Rain will get in round the left eye of our outdoor show animal, and it mustn't reach the motors in the head. Design a cup that holds the eye and keeps the water out. Zero is the eye's centre: x forward, y up, z outward, all along the head, which hangs 22° nose down and nods 15° each way.

- The eye is a 56 mm ball with a flat 26 mm inward. It has an M6 thread in the flat's centre, and two thin lamp wires leave 8 mm above it.
- An eyelid, a shell from 29.5 to 32 mm radius, rolls about the x axis. Its shaft comes from behind. Open, the lid reaches from 30° above straight outward to 20° inward of the top; it rolls 70° down to close.
- A flat steel plate at x = −44 closes the rear. On the x axis it has an 11 mm hole for the shaft, with the lid's motor screwed on right behind. It has 3.4 mm holes for M3 screws at y = ±30.6, z = −25.7.
- Outward of the eye's centre the head's foam is bored to 36.5 mm radius round the x axis, with a domed front end, and is glued to the cup; inward there is free space. A 58 mm opening in the foam shows the eye, and below it a groove 8 mm wide, at x = 0 and down to y = −35.5, leads out over the cheek.

Visitors must see the eye and the lid moving. 20 a year.

The lid sweeps to 32 mm and the foam starts at 36.5 mm, which leaves 4.5 mm for air and wall. The cup is a dome in front and a barrel behind, 33.5 mm inside and 36.5 mm outside: 1.5 mm of air round the lid and a 3 mm wall. The foam is glued to it, so that no rain runs in round the outside. The rear is open, so the lid and its shaft go in from there, and the steel plate closes it with sealant. The shaft's hole is still a way to the lid's motor: the motor's face must be bedded on the plate in sealant too, and the hole packed with waterproof grease.

An oval window, 52 × 36 mm, shows the eye. Water that enters runs down and leaves by a 4 mm hole low in the outer side, away from the motors. As the head hangs nose down, about 2 mm of water stays in the dome ahead of the hole, and 6 mm at the deepest nod; it lies clear of the plate, and runs out when the head rises.

The eye's flat rests on a 22 mm boss that passes right through the wall and ends 38 mm inward, flat for the M6 screw's head. A 3.5 mm hole lets the wires out. It starts only 0.6 mm inside the rim of the eye's flat and leads into the head, so the flat must be bedded on the boss in sealant, and the hole filled round the wires. Two 10 mm ears take M3 inserts for the plate's screws.

Printed in PA12, all of this is one piece, and 20 a year would never repay a mould.

The model, in CadQuery:

```python
"""Left eye socket. A closed cup round eye and lid, bedded on the steel plate in sealant. Rain that comes in runs out over the cheek.
It is drawn with z outward and mirrored at the end, so in the result z points inward."""

import math
import cadquery as cq

LEFT, RIGHT = SIDES = -1, 1  # of the animal, and of the halves of a limb
CLEAR = {3: 3.4, 4: 4.5, 5: 5.5, 6: 6.6, 10: 11}
CUP_IN, CUP_OUT, CUP_BACK, CUP_OPENING, CUP_SEAT, CUP_EAR, CUP_DRAIN = 33.5, 36.5, 44, (52, 36), (22, 12), 10, 4
CUP_SCREW_R, CUP_SCREW_ANGLE = 40, 130
EYE_BACK = 26
EYE_LEAD_AT = 8
EYE_LEAD_HOLE = 3.5
INSERT_D, INSERT_L = 4, 4  # heat-set insert M3


def polar(r, degrees, about=(0, 0)):
    return about[0] + r * math.cos(math.radians(degrees)), about[1] + r * math.sin(math.radians(degrees))


def cup_form(radius, length):
    """A dome ahead of the eye's middle, on a barrel behind it."""
    return (
        cq.Workplane("XZ")
        .moveTo(-length, 0)
        .lineTo(-length, -radius)
        .lineTo(0, -radius)
        .threePointArc(polar(radius, -45), (radius, 0))
        .close()
        .revolve(360, (0, 0, 0), (1, 0, 0))
    )


def cup_screws():
    """Outward and up from a lid's shaft."""
    return [polar(CUP_SCREW_R, s * CUP_SCREW_ANGLE) for s in SIDES]


side = LEFT

outside, inside = cup_form(CUP_OUT, CUP_BACK), cup_form(CUP_IN, CUP_BACK)
ears = [(y, z) for z, y in cup_screws()]
back = cq.Workplane("YZ", origin=(-CUP_BACK, 0, 0))

cup = outside.union(back.pushPoints(ears).circle(CUP_EAR / 2).extrude(CUP_EAR)).cut(inside)

# the eye's seat
seat = cq.Workplane("XY", origin=(0, 0, -EYE_BACK)).circle(CUP_SEAT[0] / 2).extrude(-CUP_SEAT[1])
seat_holes = (
    cq.Workplane("XY")
    .circle(CLEAR[6] / 2)
    .moveTo(0, EYE_LEAD_AT)
    .circle(EYE_LEAD_HOLE / 2)
    .extrude(-2 * CUP_OUT)
)
cup = cup.union(seat).cut(seat_holes)

opening = (
    cq.Workplane("XY")
    .ellipse(CUP_OPENING[0] / 2, CUP_OPENING[1] / 2)
    .moveTo(0, CUP_DRAIN / 2 - CUP_IN - 0.5)
    .circle(CUP_DRAIN / 2)
    .extrude(2 * CUP_OUT)
)
inserts = back.pushPoints(ears).circle(INSERT_D / 2).extrude(INSERT_L + 3)
cup = cup.cut(opening).cut(inserts)

if side == LEFT:
    cup = cup.mirror("XY")

result = cup
```
